A microphone stand rests on three folding legs, and this is the leg's main member, which carries the load from a rubber foot to the hub. Taking the pivot as datum, it swings on an M5 screw across a hub slot, slopes 12 degrees below level in use, and is stopped by a groove in the hub wall, curved for a 19 mm round, that bears on its upper side 16 to 20 mm out; a moulded plug lines its first 30 mm, and the far face of the foot, whose floor is 7 mm thick, must lie 355.5 mm from the pivot. The foot pushes up with as much as 55 N, 341 mm out horizontally, the stand is knocked about in vans and damp rooms, and 150,000 legs are needed a year.

The foot's push bends the leg most at the stop: 55 N × 0.323 m is about 18 N m. The groove calls for a 19 mm round, and stock tube with a 1 mm wall has a section modulus of 242 mm³, so the stress is 73 MPa. S355 steel carries that with plenty to spare, and a leg weighs only about 160 g.

The stop itself presses with about 1,000 N, but the plug backs the thin wall there. The screw hole is 5.2 mm, drilled through both walls 6.5 mm from the end. The bending moment is nil at the pivot, so the hole costs no bending strength. From the hole, 348.5 mm of tube plus the foot's 7 mm floor reach the required 355.5, which gives a cut length of 355 mm.

The shop saws the tube square, drills it in a jig and powder coats it against damp and knocks. It needs no bending or end forming.

CAD program (CadQuery, mm):

```python
"""Leg. Z runs from the hub end, at 0, to the foot end; the pivot, the brief's datum, is at Z = LEG_TAIL."""

import cadquery as cq

TUBE_WALL = 1
LEG_D = 19
LEG_L = 355
LEG_TAIL = 6.5
LEG_HOLE = 5.2


def tube(d, length, wall=TUBE_WALL):
    return cq.Workplane("XY").circle(d / 2).circle(d / 2 - wall).extrude(length)


leg = tube(LEG_D, LEG_L).cut(
    cq.Workplane("XZ", origin=(0, 0, LEG_TAIL))
    .circle(LEG_HOLE / 2)
    .extrude(LEG_D, both=True)
)

result = leg
```
